Two bearings side by side fix a ball screw's shaft lengthwise. Their inner rings must be clamped between a small shoulder on the shaft and a locknut, with one spacer on each side of the pair.

- Shaft: journal 8 mm, shoulder 10 mm across.
- Inner rings: 8 bore, 11.5 outside. The first begins 5 mm from the shoulder.
- One spacer must pass through an 11 mm hole while it is on the shaft.
- Beyond the bearings a fixed cap with a 15 mm bore reaches 4.5 mm out. The locknut, 16 across its flats, must turn clear of it.
- The locknut is tightened to 3 N m, and the shaft carries 1,000 N of thrust either way.
- The spacers must not tilt the rings.

The same piece should serve both places: 20,000 a year.

The first place fixes the length at 5 mm. The second accepts it too: it carries the locknut 0.5 mm past the cap, whose bore the nut couldn't enter. So one piece does for both.

It is turned from C45 bar. The outside is 10.8 mm, which passes the 11 mm hole. Within its chamfer the face is 10.2 mm across, and backs the ring slightly further out than the 10 mm shoulder could. The bore is reamed to 8.03 mm to slide on the journal.

Three newton metres on an 8 mm thread clamps with about 3,000 / (0.2 x 8) = 1,900 N. With the thrust that makes 2,900 N at most. Outside the bore's 0.3 mm chamfer the contact on the shoulder is about 20 mm², so the pressure is 145 MPa, which C45 takes without hardening. Both end faces are ground parallel, because any wedge would tilt the bearings and make the screw run out.

CAD program (build123d, mm):

```python
"""Collar."""

from build123d import *

LEAD_IN = 0.3
FIXED_BEARING = (8, 19, 6, 11.5)  # 719/8: bore, outside, width, over the inner ring
COLLAR_D, COLLAR_L, COLLAR_PLAY = 10.8, 5, 0.03  # passes through the 11 mm hole
UP = (Align.CENTER, Align.CENTER, Align.MIN)

bore, c = FIXED_BEARING[0] + COLLAR_PLAY, LEAD_IN
with BuildPart() as collar:
    Cylinder(COLLAR_D / 2, COLLAR_L, align=UP)
    Hole(bore / 2)
    chamfer(collar.edges().filter_by(GeomType.CIRCLE), c)

result = collar.part
```
